- The floor under the driver's feet on a small self-propelled machine, which also closes the nose below it.
- Datum: the steering column's axis at floor level; forward and left are positive.
- Walls to weld to: 215 mm left, 246 mm right, and a bulkhead 380 mm behind.
- The nose face is 168 mm ahead; the side panels there end 64 mm below the floor.
- The column, a 55 mm tube leaning back 8°, passes through. Three M8 screws at 53 mm radius (0, 120 and 240°) enter a thick pad below, which takes the steering loads.
- A foot switch at (-160, -128): M6 bolts 48 mm to each side, 16 mm glands 35 mm ahead and behind.
- A 22 mm stop button at (120, -203), and a cable grommet for a 16 mm hole at (42, 72).
- A 40 mm post stands below (-240, 32).
- A 3 mm rubber mat is glued on top, cut out round the column and the fittings.
- Load: one heavy person, wet boots. 300 a year.

A person's weight lands anywhere on a floor 461 mm wide and 548 mm long. The walls, the bulkhead, the post and the column's pad all hold it up, so a 3 mm S235 sheet is enough without ribs of its own. The mat gives wet boots their grip, so the sheet itself stays smooth.

Floor and nose face are one laser-cut blank with a single fold. The front turns down 64 mm to the side panels' lower edge. This closes the nose and stiffens the front edge, and no seam lies there to catch water.

The column gets a 64 mm hole. The leaning tube measures 55.5 mm across at floor level, so about 4 mm stays free all round. Its screws pass 9 mm holes into the pad, and the sheet is clamped between. The switch has 7 mm bolt holes and 17 mm gland holes, the stop button 22.5 mm.

The model, in FreeCAD:

```python
"""Platform. X runs forward from the machine's rear axle, Y left from its middle and Z up from the ground; the brief's datum lies at (1800, -372, 603)."""

import math
import FreeCAD as App
import Part
from FreeCAD import Vector

HALF_WIDTH, SKIN = 620, 2
BULKHEAD_X = 1420
NOSE_X = 1968
FASCIA_Z = 539
FLOOR_Z = 603
CHANNEL_Y = 155
PEDAL_AT = (1640, -500)
PEDAL_BOLTS = [(0, -48), (0, 48)]
PEDAL_GLANDS = [(-35, 0), (35, 0)]
FLOOR_STOP_AT = (1920, -575)
PLATFORM_WAY = (42, 72)
GROMMET_D = 16
STEER_X = 1800
STEER_Y = -372
STEER_BOLTS = [(53 * math.cos(math.radians(a)), 53 * math.sin(math.radians(a))) for a in (0, 120, 240)]
THICKNESS = 3
BEND_R = 3  # inner radius


def bent(y):
    """The section of the sheet, at that Y: the fascia, the bend and the floor."""
    outer = BEND_R + THICKNESS
    cx, cz = NOSE_X - outer, FLOOR_Z - outer
    s = math.sqrt(0.5)

    a = Vector(NOSE_X, y, FASCIA_Z)
    b = Vector(NOSE_X, y, cz)
    c = Vector(cx, y, FLOOR_Z)
    d = Vector(BULKHEAD_X, y, FLOOR_Z)
    e = Vector(BULKHEAD_X, y, FLOOR_Z - THICKNESS)
    f = Vector(cx, y, FLOOR_Z - THICKNESS)
    g = Vector(NOSE_X - THICKNESS, y, cz)
    h = Vector(NOSE_X - THICKNESS, y, FASCIA_Z)
    outer_mid = Vector(cx + outer * s, y, cz + outer * s)
    inner_mid = Vector(cx + BEND_R * s, y, cz + BEND_R * s)

    edges = [
        Part.LineSegment(a, b).toShape(),
        Part.Arc(b, outer_mid, c).toShape(),
        Part.LineSegment(c, d).toShape(),
        Part.LineSegment(d, e).toShape(),
        Part.LineSegment(e, f).toShape(),
        Part.Arc(f, inner_mid, g).toShape(),
        Part.LineSegment(g, h).toShape(),
        Part.LineSegment(h, a).toShape(),
    ]
    return Part.Face(Part.Wire(edges))


def holes(d, origin, *centres):
    """Cutters for holes through the floor, at those centres from the origin."""
    return [Part.makeCylinder(d / 2, THICKNESS + 2,
                              Vector(origin[0] + x, origin[1] + y, FLOOR_Z - THICKNESS - 1))
            for x, y in centres]


platform = bent(-(CHANNEL_Y + SKIN)).extrude(Vector(0, -(HALF_WIDTH - CHANNEL_Y - 2 * SKIN), 0))

steer_at = (STEER_X, STEER_Y)
cutters = holes(64, steer_at, (0, 0))
cutters += holes(9, steer_at, *STEER_BOLTS)
cutters += holes(GROMMET_D, steer_at, PLATFORM_WAY)
cutters += holes(7, PEDAL_AT, *PEDAL_BOLTS)
cutters += holes(17, PEDAL_AT, *PEDAL_GLANDS)
cutters += holes(22.5, FLOOR_STOP_AT, (0, 0))

result = platform.cut(Part.makeCompound(cutters))
Part.show(result)
```
